- Swings a pulley that keeps a running wire tight, and must follow the wire quickly.
- Datum: the front face of a steel hub, 50 mm across, on a motor-driven axis. It has four M5 threads, 14 mm deep, on a 40 mm circle, at 45° to the arm's middle line.
- The pulley's axis is 120 mm from the hub's axis. Its seat must lie 13 mm in front of the datum. It turns on a shoulder screw with an M10 thread 16 mm long.
- The arm swings ±20°. At each end it must meet a fixed rubber sleeve of 32 mm, centred at radius 70 mm and 43.6° from the arm's middle position.
- The wire pulls with 60 N at the pulley. The motor can press the arm on a sleeve with 28.6 N m.
- Slurry mist in oil.
- Yearly need: 60.

Quick response asks for low inertia, so I mill the arm from 6061-T6 plate. It weighs about 0.17 kg, against half a kilogram in steel.

The sleeves settle its width. At 20° of swing the arm's middle line passes 28 mm from a sleeve's centre. Less the sleeve's 16 mm, that leaves 12 mm to each edge, so the arm is 24 mm wide. It is 15 mm thick, which gives the M10 thread nearly its full length. A recess 2 mm deep and 50 mm across centres it on the hub and puts the pulley's seat 13 mm in front of the hub's face.

Round the hub it widens to 58 mm for four M5 screws. Four 12 mm holes lighten the rest. Against a sleeve the stress where the straight part begins is only about 11 MPa. The arm stays bare, as 6061 stands the oily mist.

CAD program (build123d, mm):

```python
"""Tension arm. The hub's axis is z, and x runs to the pulley's axis. The hub's front face, the datum, lies at z = -40, and the pulley's seat in front of it at z = -53."""

import math
from collections import namedtuple
from build123d import *

X = Vector(1, 0, 0)
Y = Vector(0, 1, 0)
Z = Vector(0, 0, 1)
NEAR, FAR = SIDES = (-1, 1)  # supply side and take-up side
DRILL_POINT = 0.3  # of the diameter, at 118 degrees
Ring = namedtuple("Ring", "bore outside")
HUB_SEAL = Ring(50, 68)
PULLEY_R = 50
PULLEY_PLANE = 17
REEL_Y = 625
PACK_D = 150
RISE_X, RISE_Y = -70, REEL_Y + PACK_D / 2  # where the wire climbs to the tension arm
AXLE_THREAD = 10
ARM_L = 120
ARM_Z = 1750
ARM_W = 24
ARM_Y, ARM_X = RISE_Y - PULLEY_R - ARM_L, (RISE_X + PULLEY_PLANE, RISE_X + PULLEY_PLANE + 15)
HUB_FACE = ARM_X[1] - 2
Metric = namedtuple("Metric", "pitch hole head key flats nut")
METRIC = {3: Metric(0.5, 3.4, 5.5, 2.5, 5.5, 2.4), 4: Metric(0.7, 4.5, 7, 3, 7, 3.2), 5: Metric(0.8, 5.5, 8.5, 4, 8, 4.7),
          6: Metric(1, 6.6, 10, 5, 10, 5.2), 8: Metric(1.25, 9, 13, 6, 13, 6.8), 10: Metric(1.5, 11, 16, 8, 16, 8.4),
          12: Metric(1.75, 13.5, 18, 10, 18, 10.8), 16: Metric(2, 17.5, 24, 14, 24, 14.8),
          20: Metric(2.5, 22, 30, 17, 30, 18), 24: Metric(3, 26, 36, 19, 36, 21.5)}
HERE, ADD, CUT = Location(), Mode.ADD, Mode.SUBTRACT
HANGING = (Align.CENTER, Align.CENTER, Align.MAX)


def at(point, way=Z, across=None):
    """The place at a point whose z runs along way and whose x runs along across."""
    way = Vector(way).normalized()
    across = (Y if abs(way.X) > 0.9 else X) if across is None else across
    return Location(Plane(Vector(point), x_dir=across - way * across.dot(way), z_dir=way))


def spot(place, point=(0, 0, 0)):
    """Where a point of a placed piece lies."""
    return (place * Pos(Vector(point))).position


def heading(place, way=Z):
    return spot(place, way) - spot(place)


def polar(radius, angle, z=0):
    return Vector(radius * math.cos(math.radians(angle)), radius * math.sin(math.radians(angle)), z)


def circle_of(diameter, count, z=0, start=0):
    return [polar(diameter / 2, start + 360 * k / count, z) for k in range(count)]


def size(span):
    return abs(span[1] - span[0])


def revolved(profile):
    """Revolves corners given as (diameter, z) about the z axis."""
    profile = [p for p, before in zip(profile, [None, *profile]) if p != before]
    return Solid.revolve(Face(Wire.make_polygon([(d / 2, 0, z) for d, z in profile])), 360, Axis.Z)


def turned(profile, place=HERE, mode=ADD):
    add(place * revolved(profile), mode=mode)


def stepped(start, steps):
    """Corners of steps (diameter, up to z) and tapers (diameter, diameter, up to z)."""
    profile = []
    for *ds, end in steps:
        profile += [(ds[0], start), (ds[-1], end)]
        start = end
    return profile


def broken(profile, by):
    """Chamfers the edge of each shoulder of a shaft, or, with a negative size, of a bore."""
    found = profile[:1]
    for (before, _), (d, z), (after, _) in zip(profile, profile[1:], profile[2:]):
        if after == d and (d - 2 * by - before) * by > 0:
            found += [(d - 2 * by, z), (d, z + abs(by))]
        elif before == d and (d - 2 * by - after) * by > 0:
            found += [(d, z - abs(by)), (d - 2 * by, z)]
        else:
            found.append((d, z))
    return found + profile[-1:]


def bore(start, *steps, place=HERE, leads=(0, 0), edge=0):
    """A stepped bore along z; leads are the chamfers at its two mouths."""
    (d0, z0), *between, (d1, z1) = broken(stepped(start, steps), -edge)
    turned([(0, z0), (d0 + 2 * leads[0], z0), (d0, z0 + leads[0]), *between, (d1, z1 - leads[1]), (d1 + 2 * leads[1], z1), (0, z1)], place, CUT)


def blind_thread(d, depth, pitch=None):
    """A tapped hole along z; the core hole goes three pitches deeper and ends in the drill's point."""
    pitch = pitch or METRIC[d].pitch
    core, floor = round(d - pitch, 1) if d <= 13 else round(4 * (d - pitch)) / 4, depth + 3 * pitch
    return revolved([(0, 0), *stepped(0, [(d, depth), (core, floor)]), (0, floor + DRILL_POINT * core)])


def xyz(point):
    return [round(value, 4) + 0.0 for value in point]


def thread(male, d, pitch, start, end):
    return {"male": male, "d": d, "pitch": pitch, "from": xyz(start), "to": xyz(end)}


def put(names, *moves, **more):
    """A step in the order of assembly; the moves lead from the place outward."""
    step = {"put": [names] if isinstance(names, str) else names, **more}
    if len(moves) == 1:
        return {**step, "from": xyz(moves[0].normalized()), "travel": round(moves[0].length, 1)}
    return {**step, "path": [xyz(move) for move in moves]} if moves else step


class Screws:
    """Like screws of one joint. Their heads bear at points, and their shanks run along way through grip mm of clearance.
    The pattern is repeated at each place in on. A piece gets its holes in the pattern's own frame, or seen from its place."""

    stock = {}

    def __init__(self, kind, d, length, points, way, grip, on=(HERE,), nuts=False):
        self.d, self.length, self.grip, self.metric = d, length, grip, METRIC[d]
        self.depth = length - grip + math.ceil(2 * self.metric.pitch)
        self.own = [at(p, -way) for p in points]
        self.placed = [[place * p for p in self.own] for place in on]
        self.screws = [self.take(f"{kind} M{d}x{length}", row) for row in self.placed]
        self.nuts = [self.take(f"Nut M{d}", [p * at(-Z * grip, -Z) for p in row]) if nuts else [] for row in self.placed]

    def take(self, name, places):
        taken = self.stock.setdefault(name, [])
        taken += places
        return [f"{name}-{k + 1}" for k in range(len(taken) - len(places), len(taken))]

    def seen_from(self, place):
        return self.own if place is None else [place.inverse() * p for row in self.placed for p in row]

    def cut(self, place, d, start, end):
        with Locations(*[p * Pos(0, 0, -start) for p in self.seen_from(place)]):
            Cylinder(d / 2, end - start, align=HANGING, mode=CUT)

    def clear(self, place=None, sunk=0):
        self.cut(place, self.metric.hole, 0, self.grip)
        if sunk:
            self.cut(place, self.metric.head + (1 if self.d < 8 else 2), -sunk, 0)

    def tap(self, place=None, through=0):
        self.cut(place, self.d, self.grip, self.grip + (through or self.depth))

    def blind_threads(self, place=None):
        hole = at(-Z * self.grip, -Z) * blind_thread(self.d, self.depth)
        return [p * hole for p in self.seen_from(place)]

    def tap_blind(self, place=None):
        add(self.blind_threads(place), mode=CUT)

    def threads(self, place=None, rows=1):
        """The tapped holes of a bought part."""
        places = self.seen_from(place)[:rows * len(self.own)]
        return [thread(False, self.d, self.metric.pitch, spot(p, -Z * self.grip), spot(p, -Z * (self.length + 1))) for p in places]

    def names(self, *rows):
        return [name for k in rows or range(len(self.placed)) for name in self.screws[k] + self.nuts[k]]

    def steps(self, *rows, singly=False, further=0):
        """Their steps in the order of assembly; singly where they stand round something, further where they lie deep."""
        found = []
        for k in rows or range(len(self.placed)):
            out = heading(self.placed[k][0])
            found += [put(names, out * (self.length + 2 + further - min(self.grip, 0))) for names in (self.screws[k] if singly else [self.screws[k]])]
            if self.nuts[k]:
                found.append(put(self.nuts[k], -out * (self.length - self.grip + 2)))
        return found


ARMS = [at((0, side * ARM_Y, ARM_Z), X, Y * side) for side in SIDES]
ARM_SCREWS = Screws("Screw", 5, 25, circle_of(40, 4, ARM_X[0], 45), Z, HUB_FACE - ARM_X[0], ARMS)

with BuildPart() as arm:
    with BuildSketch(Plane.XY.offset(ARM_X[0])) as outline:
        Circle(29)
        with Locations((ARM_L / 2, 0)):
            SlotCenterToCenter(ARM_L, ARM_W)
        fillet(outline.vertices().filter_by_position(Axis.X, 10, 40), 10)
        with Locations((ARM_L, 0)):
            Circle(AXLE_THREAD / 2, mode=CUT)
        with Locations(*[(45 + 17 * k, 0) for k in range(4)]):
            Circle(6, mode=CUT)  # lighten the arm
    extrude(amount=size(ARM_X))
    bore(HUB_FACE, (HUB_SEAL.bore, ARM_X[1]))
    ARM_SCREWS.clear()

result = arm.part
```
